In a drone's removable wing panel, the main spar's bending passes into a joining tube between two ribs. This part is the spar's web over that length.

- Facing sides of the ribs: 194 mm apart, measured square to them. The spar crosses at 25.5° from square.
- Inboard rib: 3 mm thick. Outboard rib: 6 mm thick; the next web enters it from the far side and needs half of its thickness.
- Each rib has a slot for the web, 16.2 mm high, centred between the spar strips.
- Spar strips: carbon, 10 mm wide. Their facing sides are 42.3 mm apart at the inboard end and 38.4 mm at the outboard end.
- At 5 g the spar carries 28 N m at the outboard rib and nothing at the inboard one.

We need 600 a year, and weight counts.

Along the spar, the ribs are 0.194 / cos 25.5° = 0.215 m apart. The bending falls from 28 N m to nothing over this length, so the web carries a steady shear of about 28 / 0.215 = 130 N. Plywood 3 mm thick does this and gives the strips an edge to be glued to. It is laser-cut and varnished.

Between its tabs the plate is 211 mm long, and it tapers from 42.1 to 38.2 mm, which leaves 0.1 mm for glue at each strip. A 16 mm tab at each end enters its rib's slot, so the ribs set the web's height. The outboard tab stops 0.1 mm short of the rib's middle and leaves the other half to the next web.

Three holes of 20 to 21 mm, half the local depth, take out weight where shear needs little wood. Beside the largest, 20 mm of height is left: 130 / (20 x 3) = 2.2 MPa. The tabs pass the same shear to the ribs at 130 / (16 x 3) = 2.7 MPa. Both are low for plywood. The ends between the tabs and the holes stay plain, so that the tabs are fully backed.

CAD program (CadQuery, mm):

```python
"""Joiner web.

x runs outboard along the spar from the plate's inboard end, without its tab; y runs up from the wing's parting plane, 4.5 to 5 mm below the middle of the tabs.
"""

import math
import cadquery as cq

PARTING = 0.08  # each skin stops this short of its parting plane, for the glue
PLY = 3
SKIN = 0.5
TAIL_EDGE = 0.25  # the skins are trimmed flat at the parting plane, to this thickness at the trailing edge
SWEEP = 29.4
ROOT_CHORD, TIP_CHORD = 634, 312
SEAM_X, TIP_X = 490, 1405  # panel joint and tip
UPPER = ((0, 0), (1, 1.45), (4, 2.95), (10, 4.4), (20, 5.45), (30, 5.7), (40, 5.3), (50, 4.4), (60, 3.3), (70, 2.34), (80, 1.56))  # per cent of chord
LOWER = ((0, 0), (1, 1.1), (4, 2.05), (10, 2.85), (20, 3.35), (30, 3.5), (40, 3.45), (50, 3.2), (60, 2.64), (70, 1.98))
MAIN_SPAR = 0.38  # chord fraction
CAP_W, CAP_T = 10, 1.5  # carbon spar caps
JOINER_REACH = 200
JOINER_X = SEAM_X + JOINER_REACH
JOINER_WEB = (SEAM_X + 6, JOINER_X - 3.7)
WEB_TAB = 16
PANEL_RIB_X = SEAM_X + 1.55
BOND = 0.1  # glue between the web and each spar strip, with 1.5 times as much between strip and skin; also how far the outboard tab stops short of its rib's middle


def smooth(rows, x):
    """The values of a table at x, on a fair curve through its rows."""
    k = max(0, min(len(rows) - 2, sum(r[0] <= x for r in rows) - 1))
    step = rows[k + 1][0] - rows[k][0]
    t = (x - rows[k][0]) / step

    def slope(j, i):
        a, b, c = rows[max(j - 1, 0)], rows[j], rows[min(j + 1, len(rows) - 1)]
        if a is b or b is c:
            return (c[i] - a[i]) / (c[0] - a[0])
        return ((b[i] - a[i]) / (b[0] - a[0]) * (c[0] - b[0]) + (c[i] - b[i]) / (c[0] - b[0]) * (b[0] - a[0])) / (c[0] - a[0])

    return [(1 + 2 * t) * (1 - t) ** 2 * rows[k][i] + t * t * (3 - 2 * t) * rows[k + 1][i] + step * t * (1 - t) * ((1 - t) * slope(k, i) - t * slope(k + 1, i)) for i in range(1, len(rows[0]))]


def cos(degrees):
    return math.cos(math.radians(degrees))


def tan(degrees):
    return math.tan(math.radians(degrees))


def chord(x):
    return ROOT_CHORD + (TIP_CHORD - ROOT_CHORD) * x / TIP_X


def chord_y(x, u):
    return x * tan(SWEEP) + u * chord(x)


def ordinate(u, up):
    """Height of the section over its chord; it runs straight from the last but one row to the trailing edge."""
    rows = UPPER if up > 0 else LOWER
    start, high = rows[-2]
    if u * 100 >= start:
        return high * (1 - u) / (100 - start)
    return smooth([(math.sqrt(at / 100), z) for at, z in rows], math.sqrt(u))[0] / 100


def surface(x, u, up):
    return cq.Vector(x, chord_y(x, u), up * (PARTING + TAIL_EDGE * (1 - max(0, 1 - u / 0.3) ** 2) + chord(x) * ordinate(u, up)))


def skin(x, u, up, depth=0):
    """The point of the section at x that lies `depth` under a surface."""
    here = surface(x, u, up)
    out = (surface(x + 0.01, u, up) - here).cross(surface(x, u + 1e-9 + u * 1e-5, up) - here).normalized() * up
    return here - cq.Vector(0, out.y, out.z) * (depth / (out.y**2 + out.z**2))


def spar_sweep(u):
    return math.degrees(math.atan(chord_y(1, u) - chord_y(0, u)))


def spar_z(x, u, up, width):
    """The height at which a flat strip along a spar meets its skin."""
    aside = width / 2 / cos(spar_sweep(u)) / chord(x)
    return up * min(abs(skin(x, u + k * aside, up, SKIN + BOND * 1.5).z) for k in (-1, 1))


def web_z(x, u, up):
    return spar_z(x, u, up, CAP_W) - up * (CAP_T + BOND)


def web_middle(x, u):
    return (web_z(x, u, 1) + web_z(x, u, -1)) / 2


u = MAIN_SPAR
xs = JOINER_WEB


def along(x):
    return (x - xs[0]) / cos(spar_sweep(u))


def tab(start, end, middle):
    return cq.Workplane("XY").moveTo((start + end) / 2, middle).rect(end - start, WEB_TAB).extrude(PLY / 2, both=True)


plate = (
    cq.Workplane("XY")
    .polyline([(along(x), web_z(x, u, up)) for x, up in ((xs[0], -1), (xs[1], -1), (xs[1], 1), (xs[0], 1))])
    .close()
    .extrude(PLY / 2, both=True)
    .union(tab(along(SEAM_X + 1), 1, web_middle(PANEL_RIB_X, u)))
    .union(tab(along(xs[1] - 1), along(JOINER_X - BOND), web_middle(JOINER_X, u)))
)
for x in range(round(xs[0]) + 45, round(xs[1]) - 30, 50):
    diameter = round((web_z(x, u, 1) - web_z(x, u, -1)) / 2)
    plate = plate.cut(cq.Workplane("XY").moveTo(along(x), web_middle(x, u)).circle(diameter / 2).extrude(PLY, both=True))

result = plate
```
